- Two jobs on the front beam of a small robot: hold the logic battery upright, and tie the top of the steering head to the beam.
- Datum: the steering axis, at the common top face of head and beam. Positions are (x, y), with y backward and z up in a right-handed frame.
- Head: 40 mm across, with four M3 screws on a 35 mm circle at 45°. A bearing 24 mm across lies 0.4 mm below its top. A 15 mm washer on the axis turns with the steering.
- Beam: 20.5 to 60.5 mm behind the axis, with M3 bolts at (−20, 29), (20, 29) and (−20, 52).
- Battery: 29 wide, 27 deep, 101 high, 170 g, its end edges bevelled by 2.5 mm, held by straps. Its centre is at (−20, 76).
- A knock on the wheel pulls the head's top away from the beam with about 1 kN.
- One a year.

The battery stands just behind the beam and the steering head just ahead of it, so one foot can reach across and serve both. I cut it from 2 mm 5052-H32 and bend it once.

The foot lies flat and takes the knock in its own plane. Beside the hole over the steering axis about 30 mm of width remains, so 1 kN gives roughly 17 MPa. That hole is 21 mm. It clears the turning washer, yet covers the edge of the 24 mm bearing and keeps its outer ring from rising.

All seven screws use bolts that head and beam need anyway. Their holes are 3.4 mm.

Behind the battery the sheet turns up by 90°. The back is 29 mm wide, like the battery, and ends level with its top, so straps go round both without slipping over an edge. The foot runs on under the battery and carries its weight.

The model, in FreeCAD:

```python
"""Pack holder. Its foot shares three of the front beam's bolts, and ties the steering head's top to the beam.
The origin lies on the foot's underside where the bend starts, at (-20, 87.5) from the brief's datum; x runs backward, y toward the brief's -x, z up.
The constants count y from a point 253 mm behind the steering axis."""

import math
import FreeCAD as App
import Part
from FreeCAD import Vector

CLEAR = {2: 2.4, 3: 3.4, 4: 4.5, 6: 6.6}  # clearance holes by thread
THIN = 2
BAR = 15
HALF = BAR / 2
FRONT_Y = -225
BEAM_W = 40
BEAM_Y = FRONT_Y - HALF + BEAM_W / 2
FRONT_WHEEL_Y = -253
HEAD_ABUTMENT_D = 21
HEAD_D = 40
HEAD_PCD = 35
STEER_BOLTS = [(-20, -224), (20, -224), (-20, -201), (20, -201), (80, -201), (124, -201)]
LOGIC_PACK = (29, 27, 101)
LOGIC_PACK_Y = -177


def circle_of(pcd, count, start):
    angles = [math.radians(start + 360 * k / count) for k in range(count)]
    return [(pcd / 2 * math.cos(a), pcd / 2 * math.sin(a)) for a in angles]


HEAD_HOLES = circle_of(HEAD_PCD, 4, 45)


def holes(d, *points):
    """Cutters for round holes through the foot."""
    return [Part.makeCylinder(d / 2, THIN + 2, p - Vector(0, 0, 1)) for p in points]


def bend_section(t, y):
    """The section of a bend that starts at x = 0 and turns up, lying at y."""
    c = math.sqrt(0.5)

    def at(r, x, z):
        return Vector(r * x, y, 2 * t + r * z)

    outer = Part.Arc(at(2 * t, 0, -1), at(2 * t, c, -c), at(2 * t, 1, 0)).toShape()
    inner = Part.Arc(at(t, 1, 0), at(t, c, -c), at(t, 0, -1)).toShape()
    end = Part.makeLine(at(2 * t, 1, 0), at(t, 1, 0))
    start = Part.makeLine(at(t, 0, -1), at(2 * t, 0, -1))
    return Part.Face(Part.Wire([outer, end, inner, start]))


bend, width = LOGIC_PACK_Y + LOGIC_PACK[1] / 2 - THIN, LOGIC_PACK[0]
on = lambda x, y: Vector(y - bend, STEER_BOLTS[0][0] - x, 0)
left, right, edge = STEER_BOLTS[0][0] - width / 2, STEER_BOLTS[0][0] + width / 2, HEAD_D / 2

outline = [on(*p) for p in ((left, bend), (left, FRONT_Y - HALF), (-edge, FRONT_WHEEL_Y - edge), (edge, FRONT_WHEEL_Y - edge),
                            (edge + 9, FRONT_Y), (edge + 9, BEAM_Y), (right, BEAM_Y), (right, bend))]
foot = Part.Face(Part.makePolygon(outline + outline[:1])).extrude(Vector(0, 0, THIN))
corners = [e for e in foot.Edges if e.BoundBox.ZLength > THIN / 2 and e.CenterOfMass.x < -1]
foot = foot.makeFillet(6, corners)
foot = foot.cut(holes(HEAD_ABUTMENT_D, on(0, FRONT_WHEEL_Y))
                + holes(CLEAR[3], *[on(*p) for p in STEER_BOLTS[:3]], *[on(a, FRONT_WHEEL_Y + b) for a, b in HEAD_HOLES]))

curve = bend_section(THIN, -width / 2).extrude(Vector(0, width, 0))

back = Part.makeBox(THIN, width, LOGIC_PACK[2] - THIN, Vector(THIN, -width / 2, 2 * THIN))
corners = [e for e in back.Edges if e.BoundBox.XLength > THIN / 2 and e.CenterOfMass.z > LOGIC_PACK[2]]
back = back.makeFillet(2, corners)

holder = foot.multiFuse([curve, back]).removeSplitter()

result = holder
Part.show(result)
```
